A plastic connection box is fixed to the back of a solar module, and the joint must hold it and keep water out for good.

- Datum: box centre. The flat of the box's underside reaches x = ±40.2 and y = ±38.2 mm, with rounded corners.
- Three windows in its floor, each 64 x 11 mm, lie at y = 0 and ±25 mm and must stay open.
- Four stand-offs, 2.5 mm in diameter, at x = ±24, y = ±34.5 mm, hold the box 0.8 mm off the polyester backsheet.
- The box grows by about 70 µm/m per K, the glass-backed sheet by about 10.
- -40 to +85 °C, rain and standing water, to IP68.
- The line has no screws, and the glass behind the sheet cannot be drilled.
- 1,500,000 a year.

Water must find no gap, so the joint is a closed ring of silicone, dispensed on the line and cured in place. Silicone stays elastic over the whole temperature range.

The ring is 80 x 76 mm outside and 7 mm wide. That uses most of the flat between the box's rounded edge and the floor windows, and leaves 0.5 mm or more to the windows. The bonded area is about 1880 mm².

The stand-offs set the thickness at 0.8 mm, and the ring closes round each of them with about 2 mm of silicone on either side. The thickness matters because box and sheet move apart. At a corner, 50 mm from the centre, 65 K of cooling shifts them by about 50 × 0.00006 × 65 = 0.2 mm. Across 0.8 mm that is a shear of a quarter, which soft silicone takes.

The part in OpenSCAD (millimetres):

```openscad
// Bed. A closed bead of silicone between box and backsheet.

$fn = 96;

LID_W = 88;
LID_L = 84;
LID_R = 15;
SKIRT_T = 1.2;
LID_PLAY = 0.3;
BOX_W = LID_W - 2 * (SKIRT_T + LID_PLAY);
BOX_L = LID_L - 2 * (SKIRT_T + LID_PLAY);
BOX_R = LID_R - SKIRT_T - LID_PLAY;
BED_T = 0.8;
BED_INSET = 2.5;
BED_W = 7;
FOOT_D = 2.5;
FOOT_X = 24;
SIDES = [-1, 1];
STAND_OFFS = [for (s = SIDES, t = SIDES) [s * FOOT_X, t * (BOX_L / 2 - BED_INSET - BED_W / 2)]];

module bed_outline(inset) {
    r = BOX_R - BED_INSET - inset;
    offset(r = r)
        square([BOX_W - 2 * BOX_R, BOX_L - 2 * BOX_R], center = true);
}

module bed() {
    linear_extrude(height = BED_T)
        difference() {
            bed_outline(0);
            bed_outline(BED_W);
            for (p = STAND_OFFS)
                translate(p)
                    circle(d = FOOT_D);
        }
}

bed();
```
